This is the black underside of the overhang at the top of a serving robot, above its upper tray. Positions are (sideways, forward of the axles, above the floor), in mm.

It meets the white cap above on a seam: a cubic curve with poles (184, 845), (184, 975), (130, 1088), (−28, 1089) in forward and height. It starts at (127, 1028), where the column's rear casing ends, and runs to a rounded nose at −28. Width 180 to 182.

Screws go up into the cap's bosses at (±64, −2, 1081) and (±60, 92, 1054), and into a tapped plate at (±48, 50, 1074).

It carries a 16 mm panel stop button that faces rearward at (0, −29, 1076), and two units that look down at the tray: a light, with fixing holes 52 apart at 35 forward, and a detector with a 36 × 10 face, holes 48 apart at 13 forward.

Rearward of 70 forward, stay above 1,035. 3,000 a year.

The overhang alone is only about 13 mm deep under the seam near its end, too shallow for a button with a 16 mm hole. So a pod drops from it to a flat floor at 1,060 mm, well above the limit.

The pod is 70 mm wide at its floor and widens upward into the overhang. Its rear wall is within about 1° of upright, which gives the stop button a nearly square panel.

ABS with 3 mm walls, about 4 mm in the pod's sloping sides, is moulded with the pull downward. The 16.2 mm button hole lies across that pull, so a slide forms it; everything else comes free by draft.

In the floor, a 36 × 7 mm slot lets the light out and a 36.6 × 10.6 mm slot takes the detector's face. Both units stand on bosses 5 mm high.

The six screws sit in 7.4 mm wells under 2.5 mm seats. Four heads are sunk out of sight and out of the way of a cloth. The two nearest the nose, at (±64, −2), are not: their wells are only about 2.7 mm deep and a 3.5 mm pan head is 2.6 mm high, so it ends level with the sloping skin and its rear edge can catch a cloth. Before the moulds are made, these two seats and the cap's bosses over them must rise by 2 mm, with 3.5 × 9.5 screws in holes 8 mm deep.

CAD program (build123d, mm):

```python
"""Chin."""

import math
from build123d import *

X, Y, Z = Vector(1, 0, 0), Vector(0, 1, 0), Vector(0, 0, 1)
SIDES = (-1, 1)
WALL = 3
DRAFT = 1
BOSS_DRAFT = 0.6
SEAM = 0.3
COLUMN_Y = 184
BEND = [(COLUMN_Y, 845), (COLUMN_Y, 975), (130, 1088), (-28, 1089)]
BEND_RATE = 3 * (BEND[1][1] - BEND[0][1])
COLUMN_ROWS = [(-2, 92, 24, 1.85, 34, 2.5), (0.05, 92, 24, 1.85, 34, 2.5), (0.3, 92, 17, 2.1, 33, 2.5), (0.55, 91, 10.5, 2.8, 29, 2.6),
               (0.75, 90, 9, 3.6, 20, 2.8), (1, 90, 8.5, 4, 13, 3)]
CHIN_T0 = 0.55
NOSE_L = 52
POD_Y, POD_Z, STOP_Z = -29, 1060, 1076
CHIN_SCREWS = [(s * x, y, z) for x, y, z in ((64, -2, 1081), (60, 92, 1054)) for s in SIDES]
WING_SCREWS = [(s * 48, 50, 1074) for s in SIDES]
CHIN_LIGHT_Y = 35
LIGHT_PITCH = 52
LIGHT_RISE = 5
DETECTOR_Y = 22
DETECTOR_PITCH = 48


def bezier(poles, t):
    weights = ((1 - t) ** 3, 3 * t * (1 - t) ** 2, 3 * t * t * (1 - t), t ** 3)
    return tuple(sum(w * p[k] for w, p in zip(weights, poles)) for k in (0, 1))


def quarter(a, b, n, lean=0):
    """Poles of a quarter oval from (a, 0) to (0, b). n: 2 an ellipse, 4 nearly square. lean: draft at its widest point."""
    k = (8 * 2 ** (-1 / n) - 4) / 3
    return (a, 0), (a - math.tan(math.radians(lean)) * k * abs(b), k * b), (k * a, b), (0, b)


def arch(a, b, n, lean=0):
    """Half an oval from (a, 0) over (0, b) to (-a, 0)."""
    poles = quarter(a, b, n, lean)
    right = [bezier(poles, i / 8) for i in range(9)]
    dx, dy = (3 * (poles[1][k] - poles[0][k]) / 8 for k in (0, 1))
    return Edge.make_spline(right + [(-x, y) for x, y in right[-2::-1]], [(dx, dy), (dx, -dy)], parameters=list(range(17)), scale=False)


def half_oval(plane, a, b, n):
    return plane * Wire([arch(a, b, n, DRAFT), Edge.make_line((-a, 0), (a, 0))])


def row_at(rows, u):
    """The sizes between two rows, on a curve that never overshoots them."""
    rates = [[(q - p) / (b[0] - a[0]) for p, q in zip(a, b)] for a, b in zip(rows, rows[1:])]
    slopes = [rates[0], *([2 * p * q / (p + q) if p * q > 0 else 0 for p, q in zip(a, b)] for a, b in zip(rates, rates[1:])), rates[-1]]
    k = min(max(sum(row[0] <= u for row in rows) - 1, 0), len(rows) - 2)
    h = rows[k + 1][0] - rows[k][0]
    t = (u - rows[k][0]) / h
    return [bezier([(a, 0), (a + h * p / 3, 0), (b - h * q / 3, 0), (b, 0)], t)[0] for a, b, p, q in zip(rows[k], rows[k + 1], slopes[k], slopes[k + 1])][1:]


def steps(start, end, count):
    return [start + (end - start) * k / count for k in range(count + 1)]


def peg(point, way, d, length, draft=BOSS_DRAFT):
    """A boss or a core pin: d across at its tip, and wider along way."""
    if not draft:
        return Solid.make_cylinder(d / 2, length, Plane(point, z_dir=way))
    return Solid.make_cone(d / 2, d / 2 + length * math.tan(math.radians(draft)), length, Plane(point, z_dir=way))


def bore(point, way, d, length):
    return peg(point, way, d, length, 0)


def pilot(point, way, d, length):
    """A cored hole, d across at its mouth."""
    return peg(point, way, d, length, -BOSS_DRAFT)


def pad(plane, width, height, radius, length, draft=DRAFT):
    """A rounded block that starts on the plane and widens along length."""
    ends = []
    for rise in (0, length):
        grow = abs(rise) * math.tan(math.radians(draft))
        with BuildSketch(plane.offset(rise)) as end:
            if radius:
                RectangleRounded(width + 2 * grow, height + 2 * grow, radius + grow)
            else:
                Rectangle(width + 2 * grow, height + 2 * grow)
        ends.append(end.sketch.face().outer_wire())
    return Solid.make_loft(ends, ruled=True)


def level(x, y, z):
    return Plane((x, y, z), x_dir=X, z_dir=Z)


def column_plane(t):
    """Square to the column's seam: Y points out through the white front, Z along the column."""
    if t <= 0:
        return level(0, COLUMN_Y, BEND[0][1] + t * BEND_RATE)
    here, ahead = Vector(0, *bezier(BEND, t)), Vector(0, *bezier(BEND, t + 1e-4))
    return Plane(here, x_dir=X, z_dir=ahead - here)


def column_section(t, side, wall, half=None, share=1):
    a, front, n_front, rear, n_rear = row_at(COLUMN_ROWS, t)
    depth, n = (front, n_front) if side > 0 else (rear, n_rear)
    plane, past = column_plane(t), 2 if wall else 1
    plane = plane.shift_origin(plane.origin - plane.y_dir * side * past)
    return half_oval(plane, half or a - wall, side * ((depth - wall) * share + past), n)


def overhang_body(side, t0, wall=0):
    """The white (1) or black (-1) half of the casing from t0 on to the overhang's rounded nose; with wall, the room inside it."""
    tip = BEND[-1][0] + wall
    t_at = lambda y: min(steps(0.8, 1, 2000), key=lambda t: abs(bezier(BEND, t)[0] - y))
    nose = [bezier(quarter(COLUMN_ROWS[-1][1] - wall, NOSE_L - wall, 2.7), s) for s in steps(0, 0.86, 10)]
    sections = [column_section(t, side, wall) for t in steps(t0 - 0.003 * bool(wall), t_at(tip + NOSE_L - wall), 10)[:-1]]
    for half, out in nose:
        left = NOSE_L - wall - out
        sections.append(column_section(t_at(tip + left), side, wall, half, math.sqrt(1 - max(1 - left / (9 - wall), 0) ** 2)))
    return Solid.make_loft(sections)


def beyond_seam(side):
    """All that the white (1) or the black (-1) casing leaves to the other."""
    with BuildPart() as room:
        with BuildSketch(Plane.YZ):
            with BuildLine():
                poles = [(y + side * SEAM / 2, z + side * SEAM / 2) for y, z in BEND]
                Bezier(poles)
                low, far = (poles[0][0], 200), (-60, poles[-1][1])
                Polyline(poles[-1], far, *([(-60, 200)] if side > 0 else [(-60, 1200), (300, 1200), (300, 200)]), low, poles[0])
            make_face()
        extrude(amount=120, both=True)
    return room.part


def sensor_bosses(y, z):
    """Seats for a light board at y and a plate detector behind it, on a floor whose inner face is at z."""
    light = [(s * LIGHT_PITCH / 2, y, z + LIGHT_RISE) for s in SIDES]
    return light + [(s * DETECTOR_PITCH / 2, y - DETECTOR_Y, z + LIGHT_RISE) for s in SIDES]


def sensor_slots(y, z):
    return [pad(level(0, y, z), 36, 7, 3, -WALL), pad(level(0, y - DETECTOR_Y, z), 36.6, 10.6, 4, -WALL)]


def chin_moulding():
    """The black underside of the overhang, without the hole that a slide forms."""
    def pod(wall):
        ends = [pad(level(0, 19, z), width - 2 * wall, 2 * (19 - POD_Y + more - wall), 16 - wall, 1).faces().sort_by(Axis.Z)[0].outer_wire()
                for z, width, more in ((POD_Z + wall, 70, -0.5), (POD_Z + wall + 34, 108, 0.1))]
        return Solid.make_loft(ends, ruled=True)

    seats, bosses = CHIN_SCREWS + WING_SCREWS, sensor_bosses(CHIN_LIGHT_Y, POD_Z + WALL)
    with BuildPart() as room:
        add(overhang_body(-1, CHIN_T0 + 0.001, WALL))
        add(pod(WALL))
        add([peg(p, -Z, 11.5, 40) for p in seats] + [peg(p, -Z, 5.5, LIGHT_RISE + 1) for p in bosses], mode=Mode.SUBTRACT)
    with BuildPart() as chin:
        add(overhang_body(-1, CHIN_T0 + 0.001))
        add(pod(0))
        add([peg((x, y, z - 2.5), -Z, 7.4, 40) for x, y, z in seats], mode=Mode.SUBTRACT)
        add(room.part, mode=Mode.SUBTRACT)
        add(beyond_seam(-1), mode=Mode.SUBTRACT)
        add([bore(p, -Z, 3.9, 3) for p in seats] + [pilot(p, -Z, 1.75, LIGHT_RISE + 0.5) for p in bosses], mode=Mode.SUBTRACT)
        add(sensor_slots(CHIN_LIGHT_Y, POD_Z + WALL), mode=Mode.SUBTRACT)
    return chin.part


def stop_hole():
    return bore((0, POD_Y + WALL + 1, STOP_Z), -Y, 16.2, 80)


with BuildPart() as chin:
    add(chin_moulding())
    add(stop_hole(), mode=Mode.SUBTRACT)

result = chin.part
```
